This cover closes a servo's gearbox, holds the upper ends of its three axes and carries the whole servo in its bracket. Heights are from its joint face; x runs from the output axis.

- Case below: x = -10 to 30.5, 20 mm wide.
- Gear deck: two pilot arcs of 17.88 mm diameter, 1 mm high, round the output, 52° long and centred at 135° and 225° from +x; two keys 2 x 0.9 mm and 2.4 mm high, their outer faces centred at x = 29, y = 0 and at x = 6.2, y = 8.5.
- Case seal: 0.85 mm cord in a step round the top of the case, whose floor lies 0.65 mm below the joint face. The deck's rim backs it, except in two gaps: x = 2.4 to 20.5 on the -y side and x = 7.3 to 14.7 on the +y side.
- Output bearing: 12 x 3 mm, at 8.6 to 11.6 mm, up to 245 N sideways; above it a 6 mm shaft with a 0.8 mm O-ring.
- Knurled bushes, 3.54 x 2 mm, at x = 11 and 20, from 8.5 to 10.5 mm.
- Gears: 17.3 mm across at x = 0, up to 5.15 mm; 14.8 mm at x = 11, up to 8.25 mm; 14.8 mm at x = 20, up to 0.85 mm, with a 9.8 mm hub up to 4.45 mm.
- Bracket: four open 4.5 mm slots on 48.8 x 10 mm, centred at x = 10.25.
- Four 2 mm thread-forming screws at x = -7.6 and 28.1, y = ±7.6, entering 5.3 mm.
- The arm turns from 13.3 mm upward.
- Label on the roof: 10.3 x 13.8 x 0.15 mm, centred at x = 16.75.

Outdoor use, 50,000 a year.

One moulding in PA6-GF30 can hold bearing, bushes, threads and ears in a single relation to the deck. It parts at the joint face and is gated at the tip of an ear.

The deck's arcs enter a 17.9 mm bore that also clears the output wheel. This leaves 1.05 mm of wall at the joint. The arcs lie only on the cable side, so the keyway at x = 6.2 holds the cover lengthways, and the one at x = 29 fixes the angle.

In the gaps of the deck's rim, lips on the cover back the case seal. On the -y side the lip starts only at x = 5.4, clear of the bore, so from x = 2.4 nothing backs 3 mm of the cord, and only its squeeze from 0.85 to 0.65 mm keeps it from being pushed inward. This lip must start at x = 3.5, trimmed to the 17.9 mm bore so that it still passes the output wheel. It is 0.3 mm thick there, and the 1.1 mm left open is little more than the cord's own thickness.

The bearing seat is 11.97 mm, a light press for a ring that stands still. The lead-in and the ring's edge leave about 2.5 mm of contact, so at 245 N the seat sees 245 / (12 x 2.5) = 8 MPa. Bearing and bushes have 0.3 mm lead-ins, and 0.9 mm ribs tie the bush bosses to the walls. The O-ring lies in a 7.3 mm gland above the bearing.

Ears are 2.9 mm thick, each with a gusset to the end wall. Screw pilots are 1.7 mm wide and 6.3 mm deep, so the screws do not bottom. The roof ends in a low collar at 13.2 mm, just below the arm.

CAD program (CadQuery, mm):

```python
"""Gear cover."""

from math import radians, tan
import cadquery as cq

body_l, body_w, corner_r = 40.5, 20, 0.6
near_x = -10  # the cable end
far_x, centre_x = near_x + body_l, near_x + body_l / 2
cover_h = 12.6
wall, draft_angle = 1.3, 0.5
slope = tan(radians(draft_angle))
room_l, room_w = body_l - 2 * wall, body_w - 2 * wall
spigot_play = 0.15
spigot_t = 0.8
spigot_l, spigot_w = room_l - 2 * spigot_play, room_w - 2 * spigot_play
inner_l, inner_w = spigot_l - 2 * spigot_t, spigot_w - 2 * spigot_t
screw_in = 2.4
screw_d = 2
screw_spots = [(x, y) for x in (near_x + screw_in, far_x - screw_in) for y in (screw_in - body_w / 2, body_w / 2 - screw_in)]
screw_pilot_d = 1.7
screw_pilot_l = 6.3
# Each gear's module and teeth
first_pinion, second_wheel = (0.3, 12), (0.3, 48)
third_pinion, output_wheel = (0.4, 13), (0.4, 42)


def centres(pinion, wheel):
    module, pinion_teeth = pinion
    _, wheel_teeth = wheel
    return module * (pinion_teeth + wheel_teeth) / 2


middle_x = centres(third_pinion, output_wheel)
second_x = middle_x + centres(first_pinion, second_wheel)
lead_in = 0.3
bush_d = 3.5
bush_l = 2
bush_proud = 0.2
bush_boss_d = 5.6
top_bush_z = 8.5
upper_bearing = (6, 12, 3)
plastic_press = 0.03  # the upper outer ring stands still; it loses 0.002 of its 0.005 to 0.01 of clearance (MC3)
upper_bearing_z, upper_relief_d, upper_relief_h = 8.6, 10, 0.15
ear_l, ear_t, ear_r = 7.6, 2.9, 2
slot_pitch_x, slot_pitch_y, slot_d, throat_w = 48.8, 10, 4.5, 2.8  # standard servo mounting pattern
gusset_l, gusset_h, gusset_t, gusset_r = 3.4, 1.3, 1, 0.4
gable = [(near_x, 8.9), (5.3, 11.6), (far_x, 7.9)]  # top edge of the side walls
roof_w, roof_end_r = 16.8, 2.4
roof = [(near_x, 11.1), (3, cover_h), (23.8, cover_h), (28.4, 8)]
platform_d, collar_foot_d, collar_d, collar_h, shaft_hole_d = 16.4, 11.8, 9.8, 0.6, 6.3
label_x, label_l, label_w, label_r, label_t = 16.75, 10.3, 13.8, 1.2, 0.15
edge_r = 0.3
ejector_d, ejector_h, ejector_pitch_x, ejector_pitch_y = 2.8, 0.1, 44.4, 16.4  # round marks under the ears
corner_boss_r = 2
rib_t = 0.9
lip_h = 0.75
shaft_gland_d = 7.3
shaft_gland_h = 1.1
pilot_d = 17.9
pilot_play = 0.02
key_w, key_t, key_h, side_key_x = 2, 0.9, 2.4, 6.2
rim_gaps = {-1: (2.4, 20.5), 1: (7.3, 14.7)}  # gaps in the deck's rim, each from x to x, on the -Y and the +Y side
boss_z = top_bush_z + bush_proud


def plan(length, width, radius, spot=(centre_x, 0)):
    """A rounded rectangle, about the middle of the case unless told otherwise."""
    return cq.Sketch().push([spot]).rect(length, width).reset().vertices().fillet(radius).reset()


def ridge(line, width, drop=0.0, end_r=0.0):
    """A drafted block of the given width, with its top along a line in the side view."""
    top = [(x, z - drop) for x, z in line]
    start, top[0] = (top[0][0], 0), (top[0][0] + top[0][1] * slope, top[0][1])
    side = cq.Sketch().polygon([start, (top[-1][0], 0), *top[::-1], start])
    if end_r:
        side = side.vertices(cq.selectors.NearestToPointSelector((*top[0], 0))).fillet(end_r).reset()
    sides = cq.Workplane("XY").rect(4 * body_l, width).extrude(2 * cover_h, taper=draft_angle)
    return cq.Workplane("XZ").placeSketch(side).extrude(body_w, both=True).intersect(sides)


def ear_plate():
    """The plate of both ears, with its open slots"""
    plate = cq.Workplane("XY").placeSketch(plan(body_l + 2 * ear_l, body_w, ear_r)).extrude(ear_t, taper=draft_angle)
    hole = cq.Solid.makeCone(slot_d / 2, slot_d / 2 + ear_t * slope, ear_t)
    low, high = throat_w / 2, throat_w / 2 + ear_t * slope
    throat = (
        cq.Workplane("YZ")
        .polyline([(-low, 0), (low, 0), (high, ear_t), (-high, ear_t)])
        .close()
        .extrude(ear_l / 2, both=True)
        .val()
    )
    middle = cq.Workplane("XY", origin=(centre_x, 0, 0))
    holes = middle.rarray(slot_pitch_x, slot_pitch_y, 2, 2).eachpoint(lambda loc: hole.moved(loc), True)
    throats = middle.rarray(slot_pitch_x + ear_l, slot_pitch_y, 2, 2).eachpoint(lambda loc: throat.moved(loc), True)
    plate = plate.cut(holes).cut(throats)
    # Upright edges at both ends of each throat
    plate = (
        plate.edges()
        .filter(
            lambda e: abs(e.Center().z - ear_t / 2) < 1
            and abs(e.Center().x - centre_x) > 26
            and abs(e.Center().y) < 7
        )
        .fillet(0.4)
    )
    return (
        plate.faces(">Z")
        .edges()
        .filter(lambda e: e.Length() < body_l and abs(e.Center().y) < body_w / 2 - ear_r)
        .fillet(edge_r)
    )


def gear_room():
    """The hollow of the gear cover, which leaves its bosses and ribs standing"""
    end_x = centre_x + inner_l / 2
    room = cq.Workplane("XY", origin=(end_x / 2, 0, 0)).rect(end_x, inner_w).extrude(cover_h, taper=draft_angle)
    # The far corners of the case, each rounded about its screw
    size = 10
    out = size / 2 - corner_boss_r
    for x, y in screw_spots[2:]:
        corner = plan(size, size, corner_boss_r, (x + out, y + (out if y > 0 else -out)))
        room = room.cut(cq.Workplane("XY").placeSketch(corner).extrude(cover_h, taper=-draft_angle))
    bore = cq.Solid.makeCone(pilot_d / 2, pilot_d / 2 - cover_h * slope, cover_h)
    room = room.union(cq.Workplane(obj=bore))
    inner_roof = [*roof[:-1], (roof[-1][0] - wall / 2, roof[-1][1])]
    room = room.intersect(
        ridge(gable, 2 * body_w, wall - 0.1).union(ridge(inner_roof, roof_w - 2 * (wall - 0.1), wall - 0.1))
    )
    bush_spots = [(middle_x, 0), (second_x, 0)]
    bosses = (
        cq.Workplane("XY", origin=(0, 0, boss_z))
        .circle(pilot_d / 2)
        .extrude(cover_h)
        .pushPoints(bush_spots)
        .circle(bush_boss_d / 2)
        .extrude(cover_h)
        .pushPoints(bush_spots)
        .rect(rib_t, body_w)
        .extrude(cover_h)
        .pushPoints([(centre_x, 0)])
        .rect(body_l, rib_t)
        .extrude(cover_h)
    )
    return room.cut(bosses)


def bush_socket():
    """A blind socket with a lead-in, its mouth at the origin"""
    depth = bush_l - bush_proud
    return (
        cq.Workplane("XZ")
        .polyline([(0, 0), (bush_d / 2 + lead_in, 0), (bush_d / 2, lead_in), (bush_d / 2, depth), (0, depth)])
        .close()
        .revolve(360, (0, 0), (0, 1))
    )


# Side walls under their gable
cover = (
    cq.Workplane("XY")
    .placeSketch(plan(body_l, body_w, corner_r))
    .extrude(cover_h, taper=draft_angle)
    .intersect(ridge(gable, 2 * body_w))
)
cover = cover.edges().filter(lambda e: e.BoundingBox().zmin > ear_t).fillet(edge_r)

# Roof, shaft platform and collar
crown = (
    ridge(roof, roof_w, end_r=roof_end_r)
    .edges()
    .filter(lambda e: e.BoundingBox().zmin > ear_t and abs(e.Center().y) > 1 and e.Center().x > near_x + 0.12)
    .fillet(edge_r)
)
turret = (
    cq.Sketch()
    .polygon([
        (0, gable[0][1]), (platform_d / 2 + 0.05, gable[0][1]), (platform_d / 2, cover_h), (collar_foot_d / 2, cover_h),
        (collar_d / 2, cover_h + collar_h), (0, cover_h + collar_h), (0, gable[0][1]),
    ])
    .vertices(cq.selectors.NearestToPointSelector((platform_d / 2, cover_h, 0)))
    .fillet(edge_r)
    .reset()
)
cover = cover.union(crown).union(cq.Workplane("XZ").placeSketch(turret).revolve(360, (0, 0), (0, 1)))

# Ears with their open slots and gussets
cover = cover.union(ear_plate())
for x, way in ((near_x, -1), (far_x, 1)):
    gusset = (
        cq.Workplane("XZ")
        .polyline([(x + way * gusset_l, ear_t), (x - way * 0.2, ear_t + gusset_h), (x - way * 0.2, ear_t - 1),
                   (x + way * gusset_l, ear_t - 1)])
        .close()
        .extrude(gusset_t / 2, both=True)
        .edges("#Y")
        .filter(lambda e: e.Center().z > ear_t + 0.5)
        .fillet(gusset_r)
    )
    cover = cover.union(gusset)
cover = cover.cut(
    cq.Workplane("XY", origin=(centre_x, 0, 0))
    .rarray(ejector_pitch_x, ejector_pitch_y, 2, 2)
    .circle(ejector_d / 2)
    .extrude(ejector_h)
)

# Label recess
cover = cover.cut(
    cq.Workplane("XY", origin=(0, 0, cover_h - label_t))
    .placeSketch(plan(label_l + 0.3, label_w + 0.3, label_r + 0.15, (label_x, 0)))
    .extrude(label_t)
)
cover = cover.cut(gear_room())

# Keyways, and lips that close the seal's groove across the gaps in the deck's rim, save for 3 mm beside the bore on the -Y side
key_out = spigot_play - 0.05 - key_t
keyways = (
    cq.Workplane("XY")
    .pushPoints([(side_key_x, spigot_w / 2 + key_out)])
    .rect(key_w + pilot_play, 2 * key_t)
    .extrude(key_h + 0.2)
    .pushPoints([(centre_x + spigot_l / 2 + key_out, 0)])
    .rect(2 * key_t, key_w + pilot_play)
    .extrude(key_h + 0.2)
)
cover = cover.cut(keyways)
for side, (start, end) in rim_gaps.items():
    start = max(start, side_key_x - key_w / 2)
    lip = (
        cq.Workplane("YZ", origin=(start + 0.2, 0, 0))
        .polyline([(side * y, z) for y, z in ((inner_w / 2, 0), (inner_w / 2, -lip_h), (spigot_w / 2 - lead_in, -lip_h),
                                              (spigot_w / 2, lead_in - lip_h), (spigot_w / 2, 0))])
        .close()
        .extrude(end - start - 0.4)
    )
    cover = cover.union(lip)

# Seal gland, and bearing seat, bush sockets and screw pilots, these three each with a lead-in
seat_r, seat_top = (upper_bearing[1] - plastic_press) / 2, upper_bearing_z + upper_bearing[2]
seat = (
    cq.Workplane("XZ")
    .polyline([
        (0, boss_z), (seat_r + lead_in, boss_z), (seat_r, boss_z + lead_in), (seat_r, seat_top), (upper_relief_d / 2, seat_top),
        (upper_relief_d / 2, seat_top + upper_relief_h), (shaft_gland_d / 2, seat_top + upper_relief_h),
        (shaft_gland_d / 2, seat_top + shaft_gland_h), (shaft_hole_d / 2, seat_top + shaft_gland_h),
        (shaft_hole_d / 2, cover_h + collar_h), (0, cover_h + collar_h),
    ])
    .close()
    .revolve(360, (0, 0), (0, 1))
)
cover = cover.cut(seat)
socket = bush_socket()
for x in (middle_x, second_x):
    cover = cover.cut(socket.translate((x, 0, boss_z)))
for x, y in screw_spots:
    spot = cq.Vector(x, y, 0)
    cover = cover.cut(
        cq.Workplane(obj=cq.Solid.makeCone(screw_pilot_d / 2, screw_pilot_d / 2 - screw_pilot_l * slope, screw_pilot_l, spot))
    )
    cover = cover.cut(cq.Workplane(obj=cq.Solid.makeCone(screw_d / 2 + 0.1, screw_pilot_d / 2 - 0.1, 0.35, spot)))

result = cover
```
